In a 460 V servo motor, each side of each stator coil must be insulated from the steel core. Sizes are in the cross-section, from the motor axis along a tooth's centre line.

- Tooth: 10.5 mm wide, straight from 36.4 to 57.8 mm. The next tooth stands 30° away.
- Core: 101.5 mm long. The slot is closed by steel at 34.5 mm radius and by a ring at 58.3 mm.
- Coil side: 36.8 to 56.2 mm along the tooth, 5.7 to 11.4 mm from its centre line. The innermost wires start to turn 2.5 mm beyond the core.
- A 0.25 mm separator stands in the middle of the slot.
- The coil is wound off the core over this part, then slid on from outside.
- Test voltage: 1,920 V. Winding temperature: about 122 °C, switched off at 155 °C.
- 72,000 a year.

The gap between tooth and wire is under half a millimetre, so the insulation has to be film. PPSU, 0.25 mm thick, suits the temperature; at about 15 kV/mm it withstands some 3.7 kV against the 1,920 V test.

The blank is cut on a steel-rule die and formed hot into an open channel. The open side lets the winder lay wire in. Afterwards two flaps fold down over the coil and lap the separator, so no bare steel faces the wire at the bore or at the outer ring.

The flank lies 0.1 mm off the tooth, which lets the finished coil slide on. Bends have a 0.5 mm inside radius.

The liner is 106.5 mm long and stands 2.5 mm past the core at each end. That is where the innermost wires begin to turn, so it covers their straight run over the core's sharp edge.

The part in FreeCAD (millimetres):

```python
"""Slot liner. Film round one side of a coil. Both flaps are folded down after winding and lap the separator, so that no iron faces the wire."""

from math import cos, radians, tan
import FreeCAD as App
import Part
from FreeCAD import Vector

TEETH, SHEETS, SHEET_T = 12, 290, 0.35
STACK_L = SHEETS * SHEET_T
TOOTH_W = 10.5
COIL_PLAY = 0.1  # all round the tooth
LINER_T, LINER_R, LINER_OVER = 0.25, 0.5, 2.5
LINER_FROM, LINER_TO, FLAP_GAP = 36.5, 56.5, 0.25  # along the tooth, and off the slot's middle
FLAP_ROOT, FLAP_ENDS = 35.3, (37.5, 52)  # along the slot's middle
LINER_L = STACK_L + 2 * LINER_OVER
PITCH_ANGLE = 360 / TEETH


def in_slot(along, beside):
    """A point by its distance along the middle of the slot after the tooth on X, and from that middle toward the tooth."""
    return App.Rotation(Vector(0, 0, 1), PITCH_ANGLE / 2).multVec(Vector(along, -beside, 0))


def liner_corners():
    """The outside of a liner: inner flap, lip over the tooth's tip, flank, back, and outer flap."""
    flank, middle = TOOTH_W / 2 + COIL_PLAY, radians(PITCH_ANGLE / 2)
    return [in_slot(FLAP_ENDS[0], FLAP_GAP), in_slot(FLAP_ROOT, FLAP_GAP),
            Vector(LINER_FROM, flank, 0), Vector(LINER_TO, flank, 0),
            Vector(LINER_TO, LINER_TO * tan(middle) - FLAP_GAP / cos(middle), 0), in_slot(FLAP_ENDS[1], FLAP_GAP)]


def film_side(corners, depth):
    """Lines and bends of the film at a depth below its outside; the corners run counterclockwise."""
    outer_r = LINER_R + LINER_T
    r = outer_r - depth
    ways = [(b - a).normalize() for a, b in zip(corners, corners[1:])]
    normals = [Vector(-w.y, w.x, 0) for w in ways]
    edges = []
    start = corners[0] + normals[0] * depth
    for i in range(1, len(corners) - 1):
        n1, n2 = normals[i - 1], normals[i]
        setback = outer_r * tan(ways[i - 1].getAngle(ways[i]) / 2)
        centre = corners[i] - ways[i - 1] * setback + n1 * outer_r
        bend_from, bend_to = centre - n1 * r, centre - n2 * r
        bend_mid = centre - (n1 + n2).normalize() * r
        edges.append(Part.LineSegment(start, bend_from).toShape())
        edges.append(Part.Arc(bend_from, bend_mid, bend_to).toShape())
        start = bend_to
    edges.append(Part.LineSegment(start, corners[-1] + normals[-1] * depth).toShape())
    return edges


def folded_film(corners):
    outside, inside = film_side(corners, 0), film_side(corners, LINER_T)
    first_end = Part.makeLine(inside[0].Vertexes[0].Point, outside[0].Vertexes[0].Point)
    last_end = Part.makeLine(outside[-1].Vertexes[-1].Point, inside[-1].Vertexes[-1].Point)
    outline = Part.Wire(outside + [last_end] + inside[::-1] + [first_end])
    return Part.Face(outline).extrude(Vector(0, 0, LINER_L))


liner = folded_film(liner_corners())

result = liner
Part.show(result)
```
